Grippers hang from this part at the end of a small teaching arm. It lies level between two upright cheeks, 4.4 mm thick, with inner faces 22.2 mm apart, and has to locate in both; screws elsewhere pull the cheeks together. Each gripper is built on a 9 g micro servo that needs an opening of 23.3 x 12.7 mm and two M2 screws with nuts, 27.8 mm apart. The servo's flat lead leaves at one end and must pass through. Payload is 100 g, and a sideways knock can reach 10 N. Along the arm there is room for 36 mm. Yearly need: 100.

The opening takes up most of the plate's length and width, so I lay out the rest around it. At 22.2 mm wide, each side bar is 4.75 mm. At 34 mm long, 2 mm of plastic remains beyond the M2 holes. A thickness of 5.4 mm gives the bars depth, and the plate is printed flat and solid in PLA.

Two tabs on each long side, 7 mm wide and 16 mm apart, reach 2.4 mm into slots in the cheeks. The plate's long edges meet the cheeks' inner faces, so a sideways knock is taken on those edges and not on the tabs. The tabs' corners are chamfered by 0.4 mm to help them in.

The lead gets a notch of 1.2 x 5 mm at one end of the opening. The 2.2 mm screw hole at that end opens into it, which avoids a sliver of plastic between the two; the other hole stays closed.

The model, in build123d:

```python
"""Tool plate."""

from build123d import *

T = 4.4  # every flat link
FLANGE_T, END_PLAY = 0.6, 0.1  # a bush's flange, and the play on each side of an eye
GAP = FLANGE_T + END_PLAY
FORE_IN = 6
FORE_OUT = FORE_IN + T
UPPER_IN = FORE_OUT + GAP  # from the arm's middle plane to the inner face of each cheek
LEAD_IN = 0.4
TAB_PITCH = 16
TAB_W = 7
TAB_L = 2.4
TOOL_PLATE_T = 5.4
TOOL_PLATE_L = 34
MICRO_WINDOW, MICRO_NOTCH, MICRO_PITCH, MICRO_HOLE = (23.3, 12.7), (1.2, 5), 27.8, 2.2  # mount of a 9 g micro servo, for a tool: two M2 screws with nuts

with BuildPart() as plate:
    with BuildSketch() as outline:
        Rectangle(TOOL_PLATE_L, 2 * UPPER_IN)
        with GridLocations(TAB_PITCH, 1, 2, 1):
            Rectangle(TAB_W, 2 * (UPPER_IN + TAB_L))
        chamfer([v for v in outline.vertices() if abs(v.Y) > UPPER_IN + 1], LEAD_IN)
        Rectangle(*MICRO_WINDOW, mode=Mode.SUBTRACT)
        with Locations((MICRO_WINDOW[0] / 2, 0)):  # notch for the micro servo's lead; the screw hole at this end opens into it
            Rectangle(*MICRO_NOTCH, align=(Align.MIN, Align.CENTER), mode=Mode.SUBTRACT)
            Rectangle((MICRO_PITCH - MICRO_WINDOW[0]) / 2, MICRO_HOLE, align=(Align.MIN, Align.CENTER), mode=Mode.SUBTRACT)
    extrude(amount=TOOL_PLATE_T)
    with GridLocations(MICRO_PITCH, 1, 2, 1):
        Hole(MICRO_HOLE / 2)

result = plate.part
```
